The control needs the true angle of a robot joint, but the sensor sits on the far side of the gearbox from the output. We want a piece that carries the output's rotation through to it.

Datum is the outer end face of the output flange. A 4 mm bore runs 11.5 mm into the flange from there. Beyond it, from 12.5 to 50.8 mm, comes a hollow shaft with a 4.5 mm bore, which spins at up to 2750 rpm and must not be touched. A magnet, 4 mm across and 3 thick, belongs on the end of your piece with its outer face at 50.8 mm. The sensor chip starts at 51.4 mm and reads the magnet's field.

Outside the flange there is a recess 24 mm across and 5 mm deep. The output turns at 165 degrees a second, and your piece transmits no torque. Some grease may reach it. Make 200 a year.

This is a long thin pin, fixed at one end and free at the other. It is turned from stainless 303, which is almost non-magnetic and so doesn't draw the magnet's field away from the sensor.

The first 11.5 mm are 3.97 mm across and fill the flange's bore with 0.03 mm of play, enough for adhesive. With no torque to carry, glue is sufficient.

From there the pin drops to 3.9 mm. That leaves 0.3 mm all round inside the spinning shaft over a free length of 36.3 mm.

A head, 7 mm across and 2 mm thick, stops on the flange's face and lies within the recess. It sets the depth, so the pin ends at 47.8 mm and the magnet's face at 50.8 mm, 0.6 mm from the chip, without any measuring. A 0.3 mm chamfer helps the end through the bores.

CAD program (build123d, mm):

```python
"""Encoder pin. Carries the joint's angle from the flange through the hollow input shaft.

z runs toward the sensor; the datum, the flange's outer end face, is at z = -3.
"""

from build123d import *

BASE = (Align.CENTER, Align.CENTER, Align.MIN)
LEAD_IN = 0.5
PILOT_PLAY = 0.03
LINK_PILOT_H = 3
FLANGE_BALL_Z = 9.5
SHAFT_TOP = 47.8
PIN_D = 4
MAGNET_H = 3


def disc(d, z0, z1, x=0, y=0, mode=Mode.ADD):
    with Locations((x, y, z0)):
        Cylinder(d / 2, z1 - z0, align=BASE, mode=mode)


def lead_in(piece, *rims, size=LEAD_IN):
    """Chamfers the round edges given as (diameter, z)."""
    round_edges = piece.edges().filter_by(GeomType.CIRCLE)
    chamfer([e for e in round_edges if any(abs(2 * e.radius - d) < 1e-3 and abs(e.arc_center.Z - z) < 1e-3 for d, z in rims)], size)


seat = FLANGE_BALL_Z - 1
with BuildPart() as pin:
    disc(PIN_D + 3, -LINK_PILOT_H - 2, -LINK_PILOT_H)
    disc(PIN_D - PILOT_PLAY, -LINK_PILOT_H, seat)
    disc(PIN_D - 0.1, seat, SHAFT_TOP - MAGNET_H)
    lead_in(pin, (PIN_D - 0.1, SHAFT_TOP - MAGNET_H), size=0.3)

result = pin.part
```
